Where the lead leaves a hobby servo, we need something to grip it, guard it from the edge and keep dust out. Take the lead's centre in the outer face of the wall as datum.

The lead is flat, three cores side by side, 3.6 x 1.2 mm. It passes through a notch in a 1.4 mm plastic wall. The notch is 3 mm high, 5.8 wide at the top and 5.5 at the bottom, centred on the datum. The part is laid in sideways to the lead before the notch closes over it, so it may be larger on both sides of the wall.

Owners tug and bend the lead. The servo is tilted lead first through a tight tray opening, so keep what stands outside within 5 mm of the wall and no higher than the notch. Outdoor use, up to 60 °C. 100,000 a year.

Grip and sealing both come from squeezing, so the part is rubber: EPDM, which stands weather and warmth, compression moulded around a blade that leaves the lead's slot.

The neck is 6.2 x 3.4 mm, and the notch squeezes it by 0.4 mm, or 0.7 across the bottom. Its slot is 3.3 x 0.9 mm, 0.3 under the lead, so closing the notch clamps the cores. In the outer sleeve the slot is only 0.1 mm tight.

A flange of 7 x 4.2 mm and 0.9 thick sits inside the wall and takes the tug. Outside, a sleeve 3.5 mm long tapers from 7 x 2.7 to 5.2 x 2.4 mm, so the lead bends gradually. It has shoulders only at its sides, which stop it from being pushed in. Its height stays within the notch, so nothing catches in the tray opening.

The model, in CadQuery:

```python
"""Grommet. Origin on the lead's axis, in the outer face of the case. Neck and slot are drawn before they are squeezed."""

import cadquery as cq

BASE_WALL = 1.4
END_PLAY = 0.1
CORE_D = 1.2
NOTCH_W, NOTCH_H, FLANGE, FLANGE_T = 5.8, 3, 0.6, 0.9
NECK_SQUEEZE, LEAD_GRIP, LEAD_BITE = 0.4, 0.1, 0.3  # the slot is tightest in the neck, which the notch squeezes on to the lead
LEAD_SLOT, NECK_SLOT = [(3 * CORE_D - grip, CORE_D - grip) for grip in (LEAD_GRIP, LEAD_BITE)]
SLEEVE_L, SLEEVE_H, SLEEVE_TIP_W, SLEEVE_TIP_H, GROMMET_R = 3.5, 2.7, 5.2, 2.4, 0.5


def rounded_rect(width, height):
    return cq.Sketch().rect(width, height).vertices().fillet(GROMMET_R).reset()


inner_x = -BASE_WALL - END_PLAY
neck = cq.Workplane("YZ").rect(NOTCH_W + NECK_SQUEEZE, NOTCH_H + NECK_SQUEEZE).extrude(inner_x)
flange = (
    cq.Workplane("YZ", origin=(inner_x, 0, 0))
    .placeSketch(rounded_rect(NOTCH_W + 2 * FLANGE, NOTCH_H + 2 * FLANGE))
    .extrude(-FLANGE_T)
)

# The sleeve has shoulders only at its sides, so that nothing stands proud of the wall above it
sleeve = (
    cq.Workplane("YZ")
    .placeSketch(
        rounded_rect(NOTCH_W + 2 * FLANGE, SLEEVE_H),
        rounded_rect(SLEEVE_TIP_W, SLEEVE_TIP_H).moved(cq.Location((0, 0, SLEEVE_L))),
    )
    .loft(ruled=True)
)

grommet = neck.union(flange).union(sleeve)
for slot, reach in ((LEAD_SLOT, SLEEVE_L), (NECK_SLOT, inner_x - FLANGE_T)):
    grommet = grommet.cut(cq.Workplane("YZ").slot2D(*slot).extrude(reach))

result = grommet
```
